This is the weather deck of a 1.8 m uncrewed survey boat, 100 a year, in sun, spray and 0 to 40 °C. It is bonded to the hull's flat flange and to frames at 430, 880 and 1,540. Stations are in mm aft of the tip of the rub rail, which lies 3 ahead of the deck's own tip, offsets from the centreline. The flange is 1,794 long and 498 wide; a lug each side, centred at 1,316 and reaching 298 out, takes two M8 bolts, 208 apart and 280 out. A battery crate of 152 × 192 at 1,379, an instrument frame of 270 × 180 at 1,144 and an electronics box of 220 × 140 at 602 must lift out, under covers that press on soft seals 9 wide. Satellite antennas with M16 stems stand level at 260 and 1,677; two M20 power sockets face aft, 160 out. Two people may lift 50 kg by its handles, so 250 N each. Each of the five handles has four M5 screws, tapped into one aluminium plate of 160 × 26 that is bonded under the deck. The deck also carries the fore cover's two hinges, four rod and whip antennas, two lamps, two switches, a vent, a hose outlet and a sensor pod, at the places in the program.

One large, shallow shell at 100 a year suits vacuum forming: ABS, drawn 3 mm thick, in a hollow tool that makes the visible face exact. The sides lean in by 0.6 mm for each mm of height, so the part leaves the tool easily.

Crate and instrument frame share one opening of 455 × 236 mm; the electronics box has its own of 239 × 210 mm. Each lies in a raised coaming, 57.5 and at least 42.5 mm above the crown, so that water on deck stays below the seals. Inside its rounded edge the coaming's top leaves a flat of about 14 mm for the 9 mm seal, and the opening's corners are cut back to leave room for the cover's fixings.

The foredeck falls towards the bow, so the fore antenna gets a raised, level pad; the aft one has a similar pad. The stern slopes at about 50 degrees and gives the sockets a face that looks aft. Flange and openings are routed and the holes drilled in a jig. The outside is painted, because bare ABS turns brittle in the sun.

The part in FreeCAD (millimetres):

```python
"""Deck. x runs aft from the tip of the rub rail, y to starboard, z up; the flange's underside lies at z = 340."""

import math
import FreeCAD as App
import Part
from FreeCAD import Vector

LENGTH = 1800
SEAM_Z = 340
DECK_Z = 388
SHELL = 3
SHELL_INSET = 22
FLANGE_INSET = 3
FLANGE_R = 8
CREASE_R = 8
DRAWN = 0.8  # off the deck's inner radii: its sheet thins in the hollow tool's corners and stays thick over its edges
RAIL_RUNS = ((75, 38, 0), (850, 10, 0), (1690, 0, 0))  # from the stem: radius, heading at its end, straight after it
BEVEL_RUNS, BEVEL_NOSE, BEVEL_SLOPE = ((20, 40, 0), (620, 5, 200), (700, 0, 0)), 125, 0.4
TUMBLEHOME, STERN_SLOPE = 0.6, 0.85
SHEER = ((0, 348), (100, 367), (300, 380), (700, DECK_Z), (LENGTH, DECK_Z))
COVER_WALL = 2.5
MAIN = dict(top=453, coaming=(983, 1478, 138), coaming_cuts=((12, 12), (12, 12)),
            knobs=[(x, y) for x in (1000, 1462) for y in (-122, 122)])
FORE = dict(top=438, coaming=(458, 737, 125), coaming_cuts=((34, 38), (16, 16)),
            knobs=[(476, y) for y in (-86, 86)])
COAMING_LAND, COAMING_DRAFT, COAMING_R, COAMING_EDGE_R, BUSH_LAND = 20, 0.15, 9, 6.5, 16
GASKET_SET = 5
HINGE_AT = (805, 398)
HINGE_Y = 88
HINGE_DECK_SCREW = 22
GNSS_AT, GNSS_PAD_R, GNSS_BLEND = ((260, 386), (1677, 396)), 38, 8
ROD_X = 1700
ROD_Y = 144
WHIP_X = 862
WHIP_Y = 154
SIDE_HANDLES = ((588, 21), (1660, 15))
BOW_HANDLE_X = 361
HANDLE_FEET = 124
PAIR = 20
LAMP_AT, SWITCH_AT, BUTTON_AT, SOCKET_Y, SOCKET_Z = (400, 24), (816, 16), (810, 20), 160, 369
POD_X = 128
POD_SCREWS = ((62, -11), (62, 11))
POD_LEAD = 44
VENT_Z, BREATHER_Y = 366, -80  # on the deck's stern slope, over the waterline at the greatest payload
FLOAT_X = 1316
ARM_ROOT_Y = 233
ARM_ROOT = 320
EYE_X, EYE_Y, LUG_Y, LUG_WIDE = 104, 280, 298, 284
SIDES = (-1, 1)  # port, starboard


def sin(degrees):
    return math.sin(math.radians(degrees))


def cos(degrees):
    return math.cos(math.radians(degrees))


def swing(nose, runs, inset=0):
    """Tangent arcs and straights from a stem on the x axis: three points for an arc, two for a straight."""
    x, y, a, out = nose + inset, 0, 90, []
    for radius, b, straight in runs:
        r = radius - inset
        out.append([(x + r * (sin(a) - sin(t)), y + r * (cos(t) - cos(a))) for t in (a, (a + b) / 2, b)])
        (x, y), a = out[-1][-1], b
        if straight:
            out.append([(x, y), (x + straight * cos(b), y + straight * sin(b))])
            x, y = out[-1][-1]
    return out


def curve(points):
    """An arc through three points or a line between two."""
    return (Part.Arc if len(points) == 3 else Part.LineSegment)(*points).toShape()


def plan(inset, z=0, nose=0, runs=RAIL_RUNS, stern=None, corner=32):
    """A boat-shaped outline at height z."""
    stem, *sides = swing(nose, runs, inset)
    (x, y), end, r = sides[-1][-1], stern or LENGTH - inset, max(corner - inset, 5)
    k = r * (1 - math.sqrt(0.5))
    bow = [(stem[2][0], -stem[2][1]), stem[0], stem[2]]
    starboard = sides + [[(x, y), (end - r, y)], [(end - r, y), (end - k, y - k), (end, y - r)]]
    transom = [(end, y - r), (end, r - y)]
    port = [[(u, -v) for u, v in reversed(run)] for run in reversed(starboard)]
    return Part.Wire([curve([Vector(u, v, z) for u, v in run]) for run in [bow] + starboard + [transom] + port])


def rounding(before, corner, after, radius):
    """Three points of the arc that rounds a corner."""
    u, v = (before - corner).normalize(), (after - corner).normalize()
    half = u.getAngle(v) / 2
    reach = radius / math.tan(half)
    middle = (u + v).normalize() * (radius / math.sin(half) - radius)
    return [corner + u * reach, corner + middle, corner + v * reach]


def polygon(points, radius, z=0):
    corners = [Vector(x, y, z) for x, y in points]
    arcs = [rounding(o, p, q, radius) for o, p, q in zip(corners[-1:] + corners, corners, corners[1:] + corners[:1])]
    edges = []
    for a, b in zip(arcs, arcs[1:] + arcs[:1]):
        edges += [curve(a), curve([a[2], b[0]])]
    return Part.Wire(edges)


def octagon(x0, x1, half, cuts, inset, radius, z=0):
    """A rectangle with cut corners, drawn in by inset."""
    (a, b), (c, d) = cuts
    corners = [Vector(x, y, 0) for x, y in ((x0, b - half), (x0 + a, -half), (x1 - c, -half), (x1, d - half), (x1, half - d), (x1 - c, half), (x0 + a, half), (x0, half - b))]
    inward = [Vector(0, 0, 1).cross(q - p).normalize() for p, q in zip(corners, corners[1:] + corners[:1])]
    drawn_in = [p + (m + n) * (inset / (1 + m.dot(n))) for p, m, n in zip(corners, inward[-1:] + inward, inward)]
    return polygon([(p.x, p.y) for p in drawn_in], radius, z)


def creases(solid, least=8):
    """The edges at which two faces meet at an angle."""
    found = []
    for edge in solid.Edges:
        faces = solid.ancestorsOfType(edge, Part.Face)
        if len(faces) == 2:
            middle = edge.valueAt(sum(edge.ParameterRange) / 2)
            a, b = [f.normalAt(*f.Surface.parameter(middle)) for f in faces]
            if math.degrees(a.getAngle(b)) > least:
                found.append(edge)
    return found


def level(edges, z):
    return [e for e in edges if abs(e.CenterOfMass.z - z) < 0.01 and all(abs(v.Z - z) < 0.01 for v in e.Vertexes)]


def pos(x, y, z):
    return App.Placement(Vector(x, y, z), App.Rotation())


def seat(origin, normal, along):
    return App.Placement(origin, App.Rotation(along, normal.cross(along), normal, "ZXY"))


def deck_seat(x, y=0):
    """On the crown of the deck."""
    (x0, z0), (x1, z1) = next(pair for pair in zip(SHEER, SHEER[1:]) if x < pair[1][0])
    slope = (z1 - z0) / (x1 - x0)
    return seat(Vector(x, y, z0 + slope * (x - x0)), Vector(-slope, 0, 1), Vector(1, 0, slope))


def bevel_seat(x, out, side):
    """On the bevel of the deck, so far outboard of its upper edge; y points outboard."""
    edge = next(e for e in plan(0, DECK_Z, BEVEL_NOSE, BEVEL_RUNS).Edges
                if e.CenterOfMass.y * side > 20 and (e.Vertexes[0].X - x) * (e.Vertexes[-1].X - x) < 0)
    first, last = edge.ParameterRange
    x0, x1 = edge.valueAt(first).x, edge.valueAt(last).x
    t = first + (last - first) * (x - x0) / (x1 - x0)
    along = edge.tangentAt(t)
    along = along * math.copysign(1, along.x * side)
    outboard = Vector(0, 0, 1).cross(along)
    return seat(edge.valueAt(t) + (outboard - Vector(0, 0, BEVEL_SLOPE)) * out, outboard * BEVEL_SLOPE + Vector(0, 0, 1), along)


HALF_BEAM = swing(0, RAIL_RUNS)[-1][-1][1]


def stern_seat(z, y=0):
    """On the deck's stern slope."""
    return seat(Vector(LENGTH - SHELL_INSET - STERN_SLOPE * (z - SEAM_Z - SHELL), y, z), Vector(1, 0, STERN_SLOPE), Vector(0, 1, 0))


def pairs(places):
    return [p * pos(s * PAIR / 2, 0, 0) for p in places for s in SIDES]


QUARTER_TURN = App.Placement(Vector(0, 0, 0), App.Rotation(Vector(0, 0, 1), 90))
SIDE_HANDLE_SEATS = [bevel_seat(x, out, s) for x, out in SIDE_HANDLES for s in SIDES]
BOW_HANDLE_SEAT = deck_seat(BOW_HANDLE_X) * QUARTER_TURN
HANDLE_SEATS = SIDE_HANDLE_SEATS + [BOW_HANDLE_SEAT]
ANCHORS = [pos(s * HANDLE_FEET / 2, 0, 0) for s in SIDES]
FOOT_SEATS = [p * a for p in HANDLE_SEATS for a in ANCHORS]
HINGES = [pos(HINGE_AT[0], s * HINGE_Y, HINGE_AT[1]) for s in SIDES]
HINGE_DECK_SEAT = pos(HINGE_DECK_SCREW, 0, DECK_Z - HINGE_AT[1]) * QUARTER_TURN
HINGE_DECK_SEATS = [h * HINGE_DECK_SEAT for h in HINGES]
GNSS_SEATS = [pos(x, 0, z) for x, z in GNSS_AT]
ROD_SEATS = [pos(ROD_X, s * ROD_Y, DECK_Z) for s in SIDES]
WHIP_SEATS = [pos(WHIP_X, s * WHIP_Y, DECK_Z) for s in SIDES]
LAMP_SEATS = [bevel_seat(*LAMP_AT, s) for s in SIDES]
SWITCH_SEAT, BUTTON_SEAT = bevel_seat(*SWITCH_AT, 1), bevel_seat(*BUTTON_AT, -1)
SOCKET_SEATS = [stern_seat(SOCKET_Z, s * SOCKET_Y) for s in SIDES]
POD_SEAT = deck_seat(POD_X)
VENT_SEAT = stern_seat(VENT_Z)
BREATHER_SEAT = stern_seat(VENT_Z, BREATHER_Y)
EYES = [pos(FLOAT_X + e * EYE_X, s * EYE_Y, 0) for s in SIDES for e in SIDES]


def coaming_top(hatch):
    return hatch["top"] - COVER_WALL - GASKET_SET


BUSH_SEATS = [pos(x, y, coaming_top(h)) for h in (MAIN, FORE) for x, y in h["knobs"]]
DECK_HOLES = [(pairs(FOOT_SEATS + HINGE_DECK_SEATS), 5.5), (GNSS_SEATS + ROD_SEATS + [BUTTON_SEAT], 16.5), (WHIP_SEATS + LAMP_SEATS + [SWITCH_SEAT, VENT_SEAT, BREATHER_SEAT], 12.5),
              (SOCKET_SEATS, 20.5), (BUSH_SEATS, 10.2), ([POD_SEAT * pos(x, y, 0) for x, y in POD_SCREWS], 3.9), ([POD_SEAT * pos(POD_LEAD, 0, 0)], 10), ([e * pos(0, 0, SEAM_Z + SHELL) for e in EYES], 9)]


def drilled(table, wall):
    """The drills of a table of holes, as a list of cylinders."""
    return [Part.makeCylinder(d / 2, wall + 2, p.multVec(Vector(0, 0, -wall - 1)), p.Rotation.multVec(Vector(0, 0, 1)))
            for places, d in table for p in places]


def lug(side):
    return polygon([(FLOAT_X + e * w / 2, side * y) for e, w, y in ((-1, ARM_ROOT, ARM_ROOT_Y), (1, ARM_ROOT, ARM_ROOT_Y), (1, LUG_WIDE, LUG_Y), (-1, LUG_WIDE, LUG_Y))], 10)


def prism(outline, high):
    return Part.Face(outline).extrude(Vector(0, 0, high))


def flange_prism():
    """The outline of the bonded flange, with a lug for each float arm, drawn up past the deck."""
    body = prism(plan(FLANGE_INSET), 500).fuse([prism(lug(s), 500) for s in SIDES]).removeSplitter()
    roots = [e for e in body.Edges if 1 < e.CenterOfMass.z < 499
             and abs(abs(e.CenterOfMass.y) - HALF_BEAM + FLANGE_INSET) < 0.01 and abs(e.CenterOfMass.x - FLOAT_X) < ARM_ROOT]
    return body.makeFillet(5, roots)


def deck_body(wall, drawn=0):
    """Sides that lean in, a bevel, a crown that falls to the bow, and a sloping stern."""
    def ring(z):
        rise = z - SEAM_Z - SHELL
        inset = SHELL_INSET + TUMBLEHOME * rise
        return plan(inset + wall * math.hypot(1, TUMBLEHOME), z, stern=LENGTH - SHELL_INSET - STERN_SLOPE * rise - wall * math.hypot(1, STERN_SLOPE), corner=max(50, inset + 12))
    drop = wall * math.hypot(1, BEVEL_SLOPE)
    sides = Part.makeLoft([ring(SEAM_Z - 5), ring(DECK_Z + 2)], True, True).removeSplitter()
    bevel = Part.makeLoft([plan(rise / BEVEL_SLOPE, DECK_Z + rise - drop, BEVEL_NOSE, BEVEL_RUNS, 2 * LENGTH) for rise in (-60, 4)], True, True)
    body = sides.common(bevel).removeSplitter()

    sheer = [Vector(x, -300, z - wall) for x, z in SHEER]
    edges, start = [], sheer[0]
    for before, corner, after in zip(sheer, sheer[1:], sheer[2:]):
        arc = rounding(before, corner, after, 300)
        edges += [curve([start, arc[0]]), curve(arc)]
        start = arc[2]
    rest = [start, sheer[-1], Vector(LENGTH, -300, 300), Vector(0, -300, 300), sheer[0]]
    edges += [curve([a, b]) for a, b in zip(rest, rest[1:])]
    crown = Part.Face(Part.Wire(edges)).extrude(Vector(0, 600, 0))
    body = body.common(crown).removeSplitter()
    return body.makeFillet(CREASE_R - wall - drawn, [e for e in creases(body) if e.CenterOfMass.z > SEAM_Z])


def coaming_outline(hatch, inset, z=0, radius=12):
    return octagon(*hatch["coaming"], hatch["coaming_cuts"], inset, radius, z)


def hatch_opening(hatch, z=0):
    """Its corners leave land for the knobs' bushes."""
    cuts = [(along + BUSH_LAND, across + BUSH_LAND) for along, across in hatch["coaming_cuts"]]
    return octagon(*hatch["coaming"], cuts, COAMING_LAND, 12, z)


def deck_plug(wall):
    """The deck's body with its coamings and antenna pads, on a slab that forms its flange."""
    z, drawn = SEAM_Z + SHELL - wall, DRAWN if wall else 0
    plug = deck_body(wall, drawn)
    for hatch in (MAIN, FORE):
        top, low = coaming_top(hatch), DECK_Z - 14
        x0, x1, half = hatch["coaming"]
        coaming = Part.makeLoft([coaming_outline(hatch, wall - COAMING_DRAFT * (top - h), h, 12 - wall + COAMING_DRAFT * (top - h)) for h in (low, top - wall)], True, True).removeSplitter()
        coaming = coaming.makeFillet(COAMING_EDGE_R - wall - drawn, level(coaming.Edges, top - wall))
        plug = plug.fuse(coaming).removeSplitter()
        foot = [e for e in creases(plug, 20) if low + 1 < e.CenterOfMass.z < DECK_Z + 1
                and x0 - 10 < e.CenterOfMass.x < x1 + 10 and abs(e.CenterOfMass.y) < half + 10]
        plug = plug.makeFillet(COAMING_R + wall - drawn, foot)
    for x, top in GNSS_AT:
        pad_r = GNSS_PAD_R - 0.41 * wall
        pad = Part.makeCone(pad_r + 16, pad_r, 16, Vector(x, 0, top - wall - 16))
        pad = pad.makeFillet(GNSS_BLEND - wall - drawn, level(pad.Edges, top - wall))
        plug = plug.fuse(pad).removeSplitter()
        foot = [e for e in creases(plug, 20) if abs(e.CenterOfMass.x - x) < 2 * GNSS_PAD_R
                and e.CenterOfMass.z > top - 20 and abs(e.CenterOfMass.y) < 2 * GNSS_PAD_R]
        plug = plug.makeFillet(GNSS_BLEND + wall - drawn, foot)
    long, wide = LENGTH + 120 + wall, 720 + wall
    slab = Part.makeBox(long, wide, 20, Vector((LENGTH - long) / 2, -wide / 2, z - 20))
    plug = plug.fuse(slab).removeSplitter()
    foot = [e for e in level(plug.Edges, z) if 0 < e.CenterOfMass.x < LENGTH and abs(e.CenterOfMass.y) < 300]
    return plug.makeFillet(FLANGE_R + wall - drawn, foot)


def make_deck():
    deck = deck_plug(0).cut(deck_plug(SHELL))
    deck = deck.common(flange_prism())
    deck = deck.cut([prism(hatch_opening(hatch, DECK_Z), 80) for hatch in (MAIN, FORE)])
    return deck.cut(drilled(DECK_HOLES, SHELL)).removeSplitter()


result = make_deck()
Part.show(result)
```
